A light bar runs across the nose of a street sweeper. You do its right end, which wraps round the corner so that people at the side see it too.

Take x forward, y from the centreline and heights from the road. The skin is upright here. In plan its front is an arc of 2,500 mm radius with its foremost point at x 1,205; the side is flat at y 485, and the corner between them has a 205 mm radius. The skin ends at 356 mm below and starts to lean back at 472 above.

The middle lens ends at y 165. There it spans 427 to 463 mm and stands 16 mm proud. One LED module, 24 mm across and 7.8 thick, sits on the skin at y 410, height 437, over a 12 mm lead hole.

Rain, sun and brush spray. 100 a year.

The lens bends round a corner and changes its section all the way, so a moulding tool would cost far too much for 100 a year. It is printed in translucent, tinted resin and bonded on the skin. Left bare, such resin yellows and turns brittle in the sun, so its outside gets a clear two-part polyurethane lacquer that blocks ultraviolet, before the lens is fitted. The back and the pocket are masked, so that the glue grips the resin itself. The coat is only about 0.05 mm thick, so the gap to the middle lens stays open. I ask the middle lens's designer for the same lacquer, or the two would age to different colours.

It starts 0.3 mm short of the middle lens with the same section, 36 mm high and 16 mm proud, so the bar reads as one. Toward the corner it grows to 76 mm high, from 391 to 467, because that is where it is seen from the side. This stays inside the upright part of the skin. It then tapers to a 6 mm edge at y 466, which gives the spray little to catch on.

The back is cut to the skin's own curve, for an even glue line. A round pocket, 24.4 mm across and 8.2 deep, takes the LED module with a little room. Some 9 mm of resin stays in front of it and spreads the light.

CAD program (CadQuery, mm):

```python
"""Right lens. To the right of the centreline, y is negative here."""

import math
import cadquery as cq

HALF = 485  # half of the shell's width
SKIRT_Z = 108
WAIST_Z = 472
TAPER_X = 430
FRONT_R = 2500
FRONT, CORNER_R = 1205, 205
LAMP_Z, LAMP_SPLIT, LAMP_Y = 443, 165, -410


def nose_body():
    """The front of the shell as a solid, upright to the waist."""
    x = FRONT - FRONT_R + math.sqrt(FRONT_R**2 - HALF**2)
    return (
        cq.Workplane("XY", origin=(0, 0, SKIRT_Z - 30))
        .moveTo(TAPER_X, -HALF)
        .lineTo(x, -HALF)
        .threePointArc((FRONT, 0), (x, HALF))
        .lineTo(TAPER_X, HALF)
        .close()
        .extrude(WAIST_Z - SKIRT_Z + 30)
        .edges("|Z")
        .edges(">X")
        .fillet(CORNER_R)
    )


def on_nose(y, z):
    """The plane that touches the upright nose at y and z, z outward and x level."""
    centre_x, centre_y, r = FRONT - FRONT_R, 0, FRONT_R
    corner_y = HALF - CORNER_R
    if abs(y) > corner_y * FRONT_R / (FRONT_R - CORNER_R):  # on the rounded corner
        centre_x += math.sqrt((FRONT_R - CORNER_R) ** 2 - corner_y**2)
        centre_y, r = math.copysign(corner_y, y), CORNER_R
    reach = math.sqrt(r**2 - (y - centre_y) ** 2)
    normal = cq.Vector(reach, y - centre_y, 0).normalized()
    return cq.Plane((centre_x + reach, y, z), cq.Vector(0, 0, 1).cross(normal), normal)


def lamp_section(y, low, high, out):
    """The light bar's rounded section, square to the skin."""
    seat = on_nose(y, LAMP_Z + (low + high) / 2)
    plane = cq.Plane(seat.origin, seat.zDir, seat.zDir.cross(cq.Vector(0, 0, 1)))
    h = (high - low) / 2
    wire = cq.Wire.makePolygon([(-12, -h, 0), (out, -h, 0), (out, h, 0), (-12, h, 0)], close=True)
    return wire.fillet2D(min(out / 2 + 4, h - 1), wire.Vertices()).moved(plane.location)


def make_right_lens():  # the light bar is in three lengths
    rows = [
        (-LAMP_SPLIT - 0.3, -16, 20, 16),
        (-240, -17, 20, 16),
        (-300, -22, 21, 16),
        (-352, -40, 23, 17),
        (-400, -52, 24, 18),
        (-436, -52, 24, 17),
        (-457, -42, 17, 13),
        (-466, -26, 2, 6),
    ]
    lens = cq.Workplane(obj=cq.Solid.makeLoft([lamp_section(*row) for row in rows]))
    pocket = cq.Workplane(on_nose(LAMP_Y, LAMP_Z - 6)).workplane(offset=-4).circle(24.4 / 2).extrude(12.2)
    return lens.cut(nose_body()).cut(pocket)


# Its outside gets a clear lacquer that blocks ultraviolet; the back and the pocket stay bare for the glue
result = make_right_lens()
```
